Between a robot's gear case and its forearm sits a hollow joint piece. It carries all the bending of the arm in front of it.

Angles are seen from the front, from a dowel line that points up.

- Rear: gear case face with a 96 H7 bore, 6 deep; twelve M10 threads on a 167 circle, from 15° in steps of 30°; an 8 mm dowel 60 above the axis, standing out 10.
- Front, 70 mm ahead: a spacer with a spigot 95.96 across and 5 long; twelve M8 screws on a 130 circle at 29°, 45° and 61° in each quarter, reaching 13 into this piece; an 8 mm dowel 60 above the axis.
- A 32 mm drive tube turns in the middle.
- Bending: up to about 7,000 N m, when the moving arm hits its stop.
- Low mass matters.
- 400 a year.

Everything here is round, so I turn it from thick-walled 6061-T6 tube. That is light and saves drilling out the middle.

The barrel is 149 mm outside and 82 mm inside. At 7,000 N m it sees less than 30 MPa, even through the front holes; the bolts set its size, not the stress. M10 heads, 16 mm across on the 167 mm circle, reach in to a radius of 75.5 mm, 1 mm clear of the barrel. The flange is 184 mm across and 18 mm thick. The most loaded M10 takes 4 × 7,000 / (12 × 0.167) = 14 kN. The M8s in front sit on a smaller circle and take more, 4 × 7,000 / (12 × 0.130) = 18 kN. A class 8.8 M8 is tightened to only about 17 kN, and the joint would open, so these screws must be class 10.9, tightened to about 25 kN. Their 13 mm heads, over 9 mm holes, would then press on the forearm's cast aluminium with 25,000 / 69 = 360 MPa and sink in. So each also needs a hardened washer, 16 mm across and 1.6 mm thick, which brings that down to 25,000 / 137 = 180 MPa.

A 5 mm spigot centres the rear, and a 96 mm recess, 6 mm deep, takes the spacer. The M8 threads are 15.5 mm deep, because they are cut in aluminium. The washers take 1.6 mm of the screws' 13 mm reach and leave 11.4 mm, 1.4 diameters. Threads of that length shear at about 190 mm² × 200 MPa = 38 kN, well above the 25 kN. Both dowel holes are reamed.

The model, in build123d:

```python
"""Root collar. Its z runs forward from the gear case's face, and its x points up, toward the dowels."""

import math
from dataclasses import dataclass, replace
from types import SimpleNamespace as Sizes
from build123d import *

CUT = Mode.SUBTRACT


def shifted(plane, at):
    return Plane(plane.from_local_coords(at), plane.x_dir, plane.z_dir)


def top(z, x=0, y=0):
    return shifted(Plane.XY, (x, y, z))


def under(z, y=0, x=0):
    return shifted(Plane.YX, (y, x, -z))


def front(x, z=0, y=0):
    return shifted(Plane.ZY, (z, y, -x))


def polar(radius, angle):
    return radius * math.cos(math.radians(angle)), radius * math.sin(math.radians(angle))


def circle_of(pcd, count, start=0):
    return tuple(polar(pcd / 2, start + 360 * k / count) for k in range(count))


def groups_of(pcd, count, angles):
    return tuple(polar(pcd / 2, 360 * k / count + a) for k in range(count) for a in angles)


def swapped(points):
    return [(p[1], p[0], *p[2:]) for p in points]


@dataclass
class Bolts:
    """A bolted joint: its face (z toward the heads), the holes on it, thread, clamped thickness and screw length."""
    plane: Plane
    points: tuple
    size: int
    grip: float
    length: int
    kind: str = "ISO4762"

    def on(self, plane):
        return replace(self, plane=plane)

    def seats(self, frame=Location()):
        return [frame * self.plane.location * Pos(u, v, self.grip) for u, v in self.points]


FOREARM_RISE = 110
LEAD_IN = 0.5
SLIP = 0.04
PITCH = {3: 0.5, 4: 0.7, 5: 0.8, 6: 1, 8: 1.25, 10: 1.5, 12: 1.75, 14: 2, 16: 2, 20: 2.5}
TAP_DRILL = {3: 2.5, 4: 3.3, 5: 4.2, 6: 5, 8: 6.8, 10: 8.5, 12: 10.2, 14: 12, 16: 14, 20: 17.5}
CLEAR = {3: 3.4, 4: 4.5, 5: 5.5, 6: 6.6, 8: 9, 10: 11, 12: 13.5, 14: 15.5}
COLLAR_X = -272
SPACER_X = -342
COLLAR_FLANGE, COLLAR_D, COLLAR_BORE, COLLAR_PILOT = 184, 150, 82, 96
COLLAR_BOLTS = Bolts(front(COLLAR_X, FOREARM_RISE), circle_of(167, 12, 15), 10, 18, 40)
ROOT_BOLTS = Bolts(front(SPACER_X, FOREARM_RISE), groups_of(130, 4, (29, 45, 61)), 8, 77, 90)
ROOT_DOWEL = ((60, 0),)
FEATURES = []  # the machined features, in the order in which they are drawn


def feature(kind, name, plane, **sizes):
    FEATURES.append(Sizes(kind=kind, name=name, plane=plane, **sizes))


def outline(corners):
    """A polygon of (u, v) or (u, v, corner radius)."""
    with BuildSketch(mode=Mode.PRIVATE) as sketch:
        points = [c[:2] for c in corners]
        area = sum(a[0] * b[1] - a[1] * b[0] for a, b in zip(points, points[1:] + points[:1]))
        Polygon(*(points if area > 0 else points[::-1]), align=None)
        for u, v, radius in (c for c in corners if len(c) > 2 and c[2]):
            fillet(sketch.vertices().sort_by_distance((u, v, 0))[0], radius)
    return sketch.sketch


def laid(plane, sketch):
    return [face.moved(plane.location) for face in sketch.faces()]


def spun(profile, plane=Plane.XY, mode=Mode.ADD):
    """A profile of (radius, z) or (radius, z, corner radius), revolved about the plane's normal."""
    revolve(laid(Plane(plane.origin, plane.x_dir, -plane.y_dir), outline(profile)), Axis(plane.origin, plane.z_dir), mode=mode)


def sunk(plane, points, profile):
    with BuildPart(mode=Mode.PRIVATE) as hole:
        spun(profile)
    add([hole.part.moved(shifted(plane, p).location) for p in points], mode=CUT)


def drilled(name, plane, points, d, depth, end="through", fit=False):
    """Holes that end "through", "flat" (counterbores and spot faces), in the drill's "point", or are "reamed" H7 and blind. A fit is reamed right down to the point."""
    feature("drill", name, plane, points=points, d=d, depth=depth, end=end, fit=fit)
    pilot, slope = (d - 0.2) / 2, math.tan(math.radians(20))
    tips = {"reamed": [(0, -depth - 1 - pilot * slope), (pilot, -depth - 1), (pilot, -depth)], "point": [(0, -depth - d / 2 * math.tan(math.radians(31)))]}
    sunk(plane, points, [*tips.get(end, [(0, -depth)]), (d / 2, -depth), (d / 2, 0), (0, 0)])


def tapped(name, plane, points, size, depth, through=False, drill=0, pitch=0):
    """Threads at their major diameter; the tap drill goes two pitches deeper, or to the depth drill."""
    core = size - pitch if pitch else TAP_DRILL[size]
    pitch = pitch or PITCH[size]
    drill = drill or depth + 2 * pitch
    feature("tap", name, plane, points=points, size=size, pitch=pitch, core=core, depth=depth, drill=drill, through=through)
    tip = [(0, -depth)] if through else [(0, -drill - core / 2 * math.tan(math.radians(20))), (core / 2, -drill), (core / 2, -depth)]
    sunk(plane, points, [*tip, (size / 2, -depth), (size / 2, 0), (0, 0)])


def threads_for(name, bolts, through=0):
    tapped(name, bolts.plane, bolts.points, bolts.size, through or bolts.length - bolts.grip + 2 * PITCH[bolts.size], bool(through))


def stepped(start, steps, side):
    """(radius, z) along steps of (diameter, end), with every free corner chamfered; side is 1 outside, -1 in a bore."""
    points = []
    for k, (d, end) in enumerate(steps):
        for z, other, way in ((start, k - 1, 1), (end, k + 1, -1)):
            free = not 0 <= other < len(steps) or side * (d - steps[other][0]) > 3 * LEAD_IN
            points += [(d / 2 - side * LEAD_IN, z), (d / 2, z + way * LEAD_IN)][::way] if free else [(d / 2, z)]
        start = end
    return points


def turned_to(outside, inside):
    feature("turn", "profile", Plane.XY, outside=outside, inside=inside)
    spun(outside + (inside[::-1] or [(0, outside[-1][1]), (0, outside[0][1])]))


def turned(start, outside, inside=()):
    turned_to(stepped(start, outside, 1), stepped(start, inside, -1))


length = COLLAR_X - SPACER_X
with BuildPart() as collar:
    turned(-5, [(COLLAR_PILOT - SLIP, 0), (COLLAR_FLANGE, COLLAR_BOLTS.grip), (COLLAR_D - 1, length)], [(COLLAR_BORE, length - 6), (COLLAR_PILOT, length)])
    drilled("flange bolts", under(0), swapped(COLLAR_BOLTS.points), CLEAR[10], COLLAR_BOLTS.grip)
    drilled("rear dowel", under(0), swapped(ROOT_DOWEL), 8, 11, "reamed")
    threads_for("forearm", ROOT_BOLTS.on(top(length)))
    drilled("front dowel", top(length), ROOT_DOWEL, 8, 10, "reamed")

result = collar.part
```
